Needed: 200 a year of an arm that carries a front motor of a small quadcopter. One piece must serve left and right. Datum for the right side: body centre, x right, y aft, in mm.

- Motor axis at (61.5, -40): four M2 screws on a 9 mm circle, and a 5 mm centre bore.
- The root is clamped between flat plates, 4.05 apart, by M2 screws at (10.15, -19.7) and (4.2, -17). The opposite arm meets it at x = 0.
- A core between the plates has a socket from x = 4.525 to 8.975, y = -11.5 to -4.7. Beside it the core's edge runs from (9, -12.8) to (11.2, -13.8).
- An M2 board screw at (0, -18.03) stays in place when the arm is drawn out.
- Loads: 3.5 N thrust upward; knocks of 35 N sideways at the motor.
- Wet grass; cheap enough to replace after crashes.

An arm that is flat and alike on both faces becomes the left one when turned over, so it is routed from 4 mm sheet. Phenolic laminate keeps a spare cheap.

The motor pad is 13.6 mm wide with 45° shoulders. Behind it the arm is about 6.3 mm wide, and from 27 mm inboard it widens to 10.5 mm at the outer root screw. There the thrust gives 3.5 x 55 / 22.3 = 9 MPa, against about 130. A crash of some 50 N at the motor would break it.

The screws are too close together to stop a swing, so a tongue 4.5 mm wide and 6.5 mm long presses into the core's socket. A 35 N knock loads it with about 210 N, or 51 MPa at its root.

The heel butts on the opposite arm. Inside it the edge stands back 1.3 mm from the centre line, so the arm slides past the board screw.

The model, in CadQuery:

```python
"""Front arm, for the right side. Places on the frame are given from the body's centre, as in the brief, but the arm is built
with its origin on the motor's axis, at the lower face, and its x pointing away from the body, 27 degrees forward of the brief's x."""

import math
import cadquery as cq

ARM_T = 4
SCREW_HOLE = 2.2  # M2 clearance (ISO 273 fine)
MOTOR_PCD = 9  # motor face of 11xx to 14xx outrunners: 4 x M2 on a 9 mm circle
MOTOR_BORE = 5
POST_X = 10.15
ROOT_POST_Y = 19.7
NUT_X, NUT_Y = 4.2, 17
MOTOR_X = 61.5
FRONT_MOTOR_Y = -40
PAD_ANGLE = 27
PAD_HALF = 6.8
PAD_SHOULDER = 5.6  # from the motor's axis to where the pad narrows at 45 degrees
PAD_R = 1.5
FRONT_NECK = (3.7, 2.6)  # leading and trailing edge, from the pad's centre line
FRONT_KINK = (35, -31.5)
FRONT_INNER_ANGLE = 24.4  # the edges that face the block
HEEL_X, HEEL_Y = 4.2, 22.9  # left and right heels butt on the centre line
BUTT_Y, RELIEF_X = 20, 1.3  # inside the heel a root stands back, so that it slides out past the board's screw
ROOT_Y = 11.5  # the roots' shoulders bear on the block
TONGUE_X, TONGUE_Y, TONGUE_R = (4.5, 9), 5, 1.5  # a tongue keys each root into the block
BLEND_R = 2
FRONT_PAD = cq.Location(cq.Vector(MOTOR_X, FRONT_MOTOR_Y, 0), cq.Vector(0, 0, 1), -PAD_ANGLE)
MOTOR_HOLES = [(MOTOR_PCD / 2 * math.cos(a), MOTOR_PCD / 2 * math.sin(a)) for a in map(math.radians, range(45, 360, 90))]


def on_pad(pad, u, v):
    x, y, _ = (pad * cq.Location(cq.Vector(u, v, 0))).toTuple()[0]
    return x, y


def seen_from(pad, spots):
    """Spots of the frame in a pad's own coordinates, each with its radius if it has one."""
    return [(*on_pad(pad.inverse, x, y), *rest) for x, y, *rest in spots]


def along(start, angle, x=None, y=None):
    """Where the line through start, at that angle to x, reaches the given x or y."""
    slope = math.tan(math.radians(angle))
    return (x, start[1] + slope * (x - start[0])) if y is None else (start[0] + (y - start[1]) / slope, y)


def rounded_plate(corners, thickness):
    """A plate through corners (x, y) or (x, y, radius)."""
    plate = cq.Workplane("XY").polyline([c[:2] for c in corners]).close().extrude(thickness)
    for x, y, radius in (c for c in corners if len(c) == 3):
        plate = plate.edges(cq.selectors.NearestToPointSelector((x, y, thickness / 2))).fillet(radius)
    return plate


def neck(pad, v):
    """Where a pad's shoulder meets the shank, v from its centre line."""
    return on_pad(pad, -PAD_SHOULDER - (PAD_HALF - abs(v)), v)


def pad_corners(pad, leading, trailing):
    square = [(-PAD_SHOULDER, -PAD_HALF), (PAD_HALF, -PAD_HALF), (PAD_HALF, PAD_HALF), (-PAD_SHOULDER, PAD_HALF)]
    return [(*neck(pad, -leading), PAD_R), *[(*on_pad(pad, u, v), PAD_R) for u, v in square], (*neck(pad, trailing), PAD_R)]


def arm_holes(pad, end):
    """Holes of a right-hand arm by diameter; end is -1 at the front, 1 at the rear."""
    root = [(POST_X, end * ROOT_POST_Y), (NUT_X, end * NUT_Y)]
    return {SCREW_HOLE: MOTOR_HOLES + seen_from(pad, root), MOTOR_BORE: [(0, 0)]}


def tongue_corners(inner_edge, end, grip=0, spare=0):
    """From a right-hand root's shoulder round its tongue to the arm's inner edge; with grip and spare, the block's socket for it."""
    inner, outer, tip = TONGUE_X[0] + grip / 2, TONGUE_X[1] - grip / 2, end * (TONGUE_Y - spare)
    return [(*spot, TONGUE_R) for spot in ((inner, end * ROOT_Y), (inner, tip), (outer, tip), along(*inner_edge, x=outer))]


def root_corners(inner_edge, end):
    """From a right-hand arm's heel, along the centre line and round the tongue."""
    return [(0, end * HEEL_Y), (0, end * BUTT_Y), (RELIEF_X, end * (BUTT_Y - RELIEF_X), BLEND_R), (RELIEF_X, end * ROOT_Y), *tongue_corners(inner_edge, end)]


FRONT_INNER_EDGE = (neck(FRONT_PAD, FRONT_NECK[1]), -FRONT_INNER_ANGLE)
FRONT_ARM_CORNERS = seen_from(FRONT_PAD, [
    (HEEL_X, -HEEL_Y, BLEND_R), (*FRONT_KINK, BLEND_R), *pad_corners(FRONT_PAD, *FRONT_NECK), *reversed(root_corners(FRONT_INNER_EDGE, -1))])
FRONT_ARM_HOLES = arm_holes(FRONT_PAD, -1)

plate = rounded_plate(FRONT_ARM_CORNERS, ARM_T)
for d, spots in FRONT_ARM_HOLES.items():
    plate = plate.cut(cq.Workplane("XY").pushPoints(spots).circle(d / 2).extrude(ARM_T))

result = plate
```
